Design the loose leaf that lengthens a dining table by one place a side. The armchair there is 540 mm wide. We make 300 a year.

In use it lies across the frame against the table's top, which is 900 mm wide and 20 mm thick, flush above and below. Sizes are in mm from the middle of the leaf's underside, y toward the top, x across the table.

- Three 8 mm pins, 30 long, in the joint edge at x 0 and ±270, 10 up, standing out 10.
- Two 8 mm pegs, 30 long, at x ±440, y 0, standing 20 below. They drop into 9 mm holes in the frame rails.
- Six oak feet, 18 x 50 and 8 thick, glued underneath at x ±440, y 0 and ±250. They rest on the frame, 8 below the top's underside: the two at y -250 on its legs, the other four on its rails. The pegs pass through the middle two.
- Two catches, each with two 3.5 mm screws 14 deep, at x ±165 and ±195, 20 in from the joint edge.

It may carry 600 N between the rails. It stows inside the frame, in a space 780 x 1,230. Rooms are dry in winter and damp in summer.

A 540 mm chair needs some elbow room, so the leaf adds 600 mm. Across the table it is 900 mm, like the top. That exceeds the 780 mm storage width, so it stows turned, with its 600 mm side across.

It is edge-glued oak, 20 mm thick, with the grain along the 900 mm. This keeps the pegs 880 mm apart. With the grain the other way, seasonal movement of about 1.5% would shift them 13 mm, and their holes have only 1 mm of play. It also puts the strong direction across the rails: 600 N in the middle bends the leaf about 2 mm if its full width shares the load.

Pin holes are 20 mm deep and peg holes 10 mm, which leaves the lengths asked for standing out. Catch pilots are 15 mm deep and leave 5 mm of wood. All edges are rounded to 2 mm.

The panel is sanded to thickness, routed, edge-drilled in a jig so the pins line up, and oiled.

CAD program (CadQuery, mm):

```python
"""Leaf."""

import cadquery as cq

WIDTH = 900
PANEL_T, EDGE_R = 20, 2
LEAF_W = 600
APRON_T = 20
DOWEL_D = 8
SMALL_PILOT = 2.5
PEG_Y = (WIDTH - APRON_T) / 2  # two pegs under the leaf drop into the long aprons, and hold the extended top
PEG_IN = 10
PIN_Y, PIN_IN = (-270, 0, 270), 20
LATCH_Y, LATCH_SET = 180, 20  # off the centre line, and the pivot from the leaf's edge
PILOT_DEPTH = 15
LATCH_HOLES = [(0, -15), (0, 15)]
LATCH_PILOTS = [(side + y, LEAF_W / 2 - LATCH_SET + x) for side in (-LATCH_Y, LATCH_Y) for x, y in LATCH_HOLES]
PEGS = [(-PEG_Y, 0), (PEG_Y, 0)]

pegs = cq.Workplane("XY").pushPoints(PEGS).circle(DOWEL_D / 2).extrude(PEG_IN)
pilots = cq.Workplane("XY").pushPoints(LATCH_PILOTS).circle(SMALL_PILOT / 2).extrude(PILOT_DEPTH)
pins = (
    cq.Workplane("XZ", origin=(0, LEAF_W / 2, PANEL_T / 2))
    .pushPoints([(x, 0) for x in PIN_Y])
    .circle(DOWEL_D / 2)
    .extrude(PIN_IN)
)

leaf = (
    cq.Workplane("XY")
    .box(WIDTH, LEAF_W, PANEL_T, centered=(True, True, False))
    .edges()
    .fillet(EDGE_R)
    .cut(pegs)
    .cut(pilots)
    .cut(pins)
)

result = leaf
```
